The head of a crane boom, with its sheaves, hangs on two 60 mm cross pins through the walls of the innermost section. Those walls are only 8 mm thick and need reinforcing round the pins, on the outside. Two a crane, 300 a year.

Datum: the lower pin's axis; x ahead along the boom, z up.
- The upper pin is at (-315, 345).
- The wall's nose ends on a line from (15, -105) to (105, -5), on to (-325, 470), and back to (-430, 345). The first two corners have a 60 mm radius, the third 20 mm. From (15, -105) the wall's lower edge runs back to (-87, 0), then level along the boom.
- The next section's wall stands 20 mm off this one when the boom is closed. Its nose then runs from (-90, -15) to (-455, 375).

In the worst lift, one wall takes about 130 kN at the lower pin and 55 kN at the upper. The pins do not turn. The box is welded, so the two walls' holes never line up perfectly. Outdoors, repeated lifting.

On the bare wall, 130 kN over 60 × 8 mm would press at 271 MPa. A further 15 mm of plate brings that down to 94 MPa. Only the plate's top rear corner reaches behind the next section's nose, and 5 mm is left there.

One plate covers both pins. Two separate rings would leave the thin wall alone to carry the force between them. The plate follows the wall's nose on three sides and runs straight from pin to pin at the back. The least material round a hole is 32 mm, behind the lower pin. On the face against the wall, the bevel leaves 24 mm there until the weld fills it.

The holes are 60.5 mm, so that a pin still passes through both walls after welding. As the pins stand still, this play does not wear.

It is S355, laser cut with its holes, bevelled, welded to the wall and painted. The same blank fits left and right.

Round the nose, and behind the lower pin as far as (-87, 0), the plate ends flush with the wall. That leaves no ledge for a fillet weld, so this edge has an 8 mm bevel at 45° on the face against the wall, which the weld fills. The rest of the back edge lies on the wall and takes a plain fillet weld. The bevel makes the finished plates left and right, 150 a year of each: the blanks are bevelled on opposite faces. The program draws the right one.

CAD program (CadQuery, mm):

```python
"""Tip bracket. The origin is on the axis of the boom's foot pin; the lower pin is at x 6645, z -45."""

import cadquery as cq

BUSH_BORE = 60
EYE = BUSH_BORE + 0.5  # holes in plate, for pins that stand still
UPPER = (161, 8, 300, -45)
COLLAR_T = 15
BRACKET = [(6660, -150, 60), (6750, -50, 60), (6320, 425, 20), (6215, UPPER[2])]
TIP_PINS = [(6330, 300), (6645, -45)]
FLUSH_END = (6558, UPPER[3])  # from here round the nose, the plate ends flush with the wall
BEVEL = 8  # at 45 degrees, for the weld along that edge


def outline(corners, t):
    """A polygon plate; a third number rounds that corner."""
    plate = (
        cq.Workplane("XZ")
        .polyline([c[:2] for c in corners])
        .close()
        .extrude(t / 2, both=True)
    )
    for x, z, r in (c for c in corners if len(c) == 3):
        plate = plate.edges(cq.selectors.NearestToPointSelector((x, 0, z))).fillet(r)
    return plate


bores = (
    cq.Workplane("XZ")
    .pushPoints(TIP_PINS)
    .circle(EYE / 2)
    .extrude(COLLAR_T, both=True)
)

# The right plate, with the wall on its +y face; the left one is its mirror image.
# The part ahead of the pins has the bevel, which follows the rounded corners.
front_edge = cq.selectors.NearestToPointSelector((6525, COLLAR_T / 2, 199))
nose = outline([*BRACKET, *TIP_PINS, FLUSH_END], COLLAR_T).edges(front_edge).chamfer(BEVEL)
back = outline([BRACKET[-1], FLUSH_END, *TIP_PINS[::-1]], COLLAR_T)

result = nose.union(back).cut(bores)
```
